We need the lower right cover of a pallet-wrapping robot, 500 a year. Lengths are from the rear axle, which lies 125 mm up; heights are from the floor. The cover lies on steel faces 280 mm from the machine's middle and may stand out to 360 mm. M6 threads wait at 520 mm ahead and 326 up, 135 ahead and 375 up, and 50 behind and 420 up. It has to leave free the 250 mm rear wheel, the fork pockets, whose tops are at 258 mm, and a main switch with a 32 mm bezel, 45 mm ahead and 385 up. A lift-off door covers that switch and seats on this part; its face stands out to 341 mm, its lower edge runs about 328 mm up, and fingers must get behind it. The next cover ends 569 mm ahead. Expect knocks from trolleys.

At about 750 mm long and 500 a year, this is a vacuum-formed piece: 4 mm ABS, trimmed on a router and drilled.

A flat flange lies on the steel and carries three 6.6 mm holes. It is also the door's seat. Round the door, below and behind, the sheet rises into a hollow bead that stands out to 351 mm. The bead stiffens the cover and takes the knocks before the door does. Its sides slope, so the piece leaves the form in one pull. As drawn, though, the bead meets the flange in a sharp corner, which 4 mm sheet can't follow and where a knock would start a crack. Before the form is made, that corner must get a radius of 3 mm on the outside, and so 7 mm on the back; the door's rim stays clear of it.

Under the door the bead has a dent, its floor 322 mm from the middle, where fingers reach the door's edge.

The trimmed edge follows the neighbours. An arch of 135 mm radius leaves 10 mm round the tyre, the lower edge at 260 mm clears the fork pockets, and the front edge stops 2 mm from the next cover. A 66 x 48 mm window leaves room to turn the switch.

The part in build123d (millimetres):

```python
"""Right side cover."""

import functools
from build123d import *

CLEAR = {3: 3.4, 4: 4.5, 5: 5.5, 6: 6.6, 8: 9, 10: 11, 12: 13.5}  # clearance holes; a tapped hole is drawn at its thread's size
UP = (0, 0, 1)
LEFT = (0, -1, 0)
BASE = (Align.CENTER, Align.CENTER, Align.MIN)
CUT, KEEP = Mode.SUBTRACT, Mode.INTERSECT


def flank(y):
    """Sketch plane (x, z); it extrudes to the left."""
    return Plane.XZ.offset(-y)


def facing(point, way, x_dir=None):
    """The place at a point whose z axis points that way."""
    return Plane(point, x_dir=x_dir, z_dir=way).location


def outline(corners, plane=Plane.XY):
    """A sketch through corners (u, v), or (u, v, radius) where rounded."""
    if sum(a[0] * b[1] - a[1] * b[0] for a, b in zip(corners, [*corners[1:], corners[0]])) < 0:
        corners = corners[::-1]
    with BuildSketch(plane) as sketch:
        Polygon(*[c[:2] for c in corners], align=None)
        for u, v, *radius in corners:
            if radius and radius[0] > 0:
                fillet(sketch.vertices().sort_by_distance((u, v, 0))[0], radius[0])
    return sketch.sketch


def block(xs, ys, zs, mode=Mode.ADD):
    """Feature: a box between two values on each axis."""
    with Locations((sum(xs) / 2, sum(ys) / 2, sum(zs) / 2)):
        Box(abs(xs[1] - xs[0]), abs(ys[1] - ys[0]), abs(zs[1] - zs[0]), mode=mode)


def bosses(diameter, points, way, length, mode=Mode.ADD):
    """Feature: a cylinder from each point, that way."""
    with Locations(*[facing(point, way) for point in points]):
        Cylinder(diameter / 2, length, align=BASE, mode=mode)


def holes(diameter, points, way, depth):
    """Feature: a hole from each point, that way."""
    bosses(diameter, points, way, depth, CUT)


def blended(corners, blends, closed):
    """Control points of a line through corners: straight between them and rounded over each one's blend; None flows through."""
    count, line = len(corners), []
    for k, corner in enumerate(corners):
        if not closed and k in (0, count - 1):
            line += [corner] if k == 0 else [(line[-1] + corner) / 2, corner]
            continue
        ends = []
        for other in (k - 1, (k + 1) % count):
            way = corners[other] - corner
            share = 0.5 if blends[k] is None else min(blends[k] / way.length, 0.42)
            ends.append(corner + way * share)
        flows = blends[k] is None and blends[k - 1] is None
        line += [ends[0]] if not line else [] if flows else [(line[-1] + ends[0]) / 2, ends[0]]
        line += [corner, ends[1]]
    if closed and not (blends[0] is None and blends[-1] is None):
        line += [(line[-1] + line[0]) / 2, line[0]]
    return line


def sculpted(net, along, up, wall=0, closed=False, back=None):
    """A smooth solid over a net of corners, in rows; along and up are the blends of its columns and rows. With wall, the room inside it.
    Closed rows are rings, shut by flat faces below and above; an open net is shut by the plane back, in which its border lies."""
    rows = [blended([Vector(p) for p in row], along, closed) for row in net]
    grid = [list(row) for row in zip(*[blended(list(column), up, False) for column in zip(*rows)])]
    high, wide = len(grid) - 1, len(grid[0]) - 1
    if wall:
        cell = {(i, j): (grid[i + 1][j + 1] - grid[i][j]).cross(grid[i][j + 1] - grid[i + 1][j]).normalized() for i in range(high) for j in range(wide)}
        for i in range(high + 1):
            for j in range(wide + 1):
                near = [cell[key] for key in ((a, b % wide if closed else b) for a in (i - 1, i) for b in (j - 1, j)) if key in cell]
                way = sum(near, Vector()).normalized()
                if (i == 0) if closed else (i in (0, high) or j in (0, wide)):  # the border stays in its plane
                    square = Vector(UP) if closed else back.z_dir
                    way = (way - square * way.dot(square)).normalized()
                grid[i][j] += way * (wall * len(near) / sum(way.dot(n) for n in near))
    faces = [Face.make_bezier_surface([row[j:j + 3] for row in grid[i:i + 3]]) for i in range(0, high, 2) for j in range(0, wide, 2)]
    borders = [grid[0], grid[-1]] if closed else [grid[0] + [row[-1] for row in grid[1:]] + grid[-1][-2::-1] + [row[0] for row in grid[-2::-1]]]
    faces += [Face(Wire([Edge.make_bezier(*line[k:k + 3]) for k in range(0, len(line) - 1, 2)])) for line in borders]
    return Solid(Shell(faces))


COVER_WALL = 4  # formed ABS
RAIL_OUT = 280  # the side covers lie on the chassis' rails
COVER_SEAT = RAIL_OUT + COVER_WALL
SIDE_NET = [  # rows across the moulding from its outer foot; columns from the front, round the door, up the rear corner
    [(-606, -270, 226), (-585, -270, 226), (-210, -270, 226), (35, -270, 170), (158, -270, 178), (179, -270, 335), (166, -270, 486), (148, -270, 504), (136, -270, 514)],
    [(-604, -270, 240), (-585, -351, 236), (-210, -351, 236), (40, -349, 180), (152, -346, 186), (172, -345, 335), (159, -342, 478), (142, -328, 496), (128, -270, 511)],
    [(-604, -270, 264), (-585, -351, 264), (-210, -351, 264), (42, -351, 268), (112, -351, 296), (130, -351, 385), (139, -348, 472), (130, -332, 497), (120, -270, 509)],
    [(-604, -270, 290), (-585, -333, 296), (-210, -334, 312), (54, -337, 320), (94, -337, 342), (108, -337, 392), (113, -338, 462), (106, -327, 496), (104, -270, 506)],
    [(-606, -270, 304), (-585, -270, 302), (-210, -270, 318), (52, -270, 326), (89, -270, 346), (102, -270, 393), (107, -270, 460), (99, -270, 490), (97, -270, 499)]]
SIDE_BLENDS = (0, 12, 100, 6, 6, 6, 6, 30, 26, 60, 16, 14, 0), (0, 12, 10, 6, 14, 0)
WHEEL_ARCH, SIDE_FOOT = 135, 260
SIDE_EDGE = [(-567, SIDE_FOOT), (0, SIDE_FOOT), (0, 170), (150, 170), (176, 230), (180, 335), (168, 486), (150, 504), (94, 500), (60, 480), (-175, 425), (-215, 345, 12), (-567, 345)]
FINGER_DENT, FINGER_FLOOR = (-68, -54, 2, 16), -322  # under the door: its mouth and floor along x, and the floor's y
INLET_AT, INLET_WINDOW = (-45, 385), (66, 48)  # charger inlet behind the left door, main switch behind the right
DOOR_SCREWS, SIDE_SCREW = [(-135, 375), (50, 420)], (-520, 326)


@functools.cache
def side_body(wall=0):
    """The moulding on its flat flange."""
    net = [[Vector(p) for p in row] for row in SIDE_NET]
    net.insert(3, [a + (b - a) * 0.35 for a, b in zip(*net[2:4])])
    net = [[*row[:3], *[row[2] + (row[3] - row[2]) * ((x - row[2].X) / (row[3].X - row[2].X)) for x in FINGER_DENT], *row[3:]] for row in net]
    net[4][4:6] = [(p.X, FINGER_FLOOR, p.Z) for p in net[4][4:6]]
    with BuildPart() as body:
        add(sculpted(net, *SIDE_BLENDS, wall, back=flank(-270)))
        block((-640, 230), (wall - COVER_SEAT, -260), (130, 550))
    return body.part


@functools.cache
def make_left_side_cover():
    with BuildPart() as cover:
        add(side_body())
        add(side_body(COVER_WALL), mode=CUT)
        extrude(side_trim(), amount=90, mode=KEEP)
        holes(CLEAR[6], [(x, -RAIL_OUT, z) for x, z in (*DOOR_SCREWS, SIDE_SCREW)], LEFT, COVER_WALL)
    return cover.part


def side_trim():
    with BuildSketch(flank(-RAIL_OUT)) as trim:
        add(outline(SIDE_EDGE))
        with Locations((0, REAR_WHEEL_D / 2)):
            Circle(WHEEL_ARCH, mode=CUT)
        with Locations(INLET_AT):
            RectangleRounded(*INLET_WINDOW, 11, mode=CUT)
    return trim.sketch


REAR_WHEEL_D = 250

with BuildPart() as cover:
    add(mirror(make_left_side_cover(), Plane.XZ, mode=Mode.PRIVATE))

result = cover.part
```
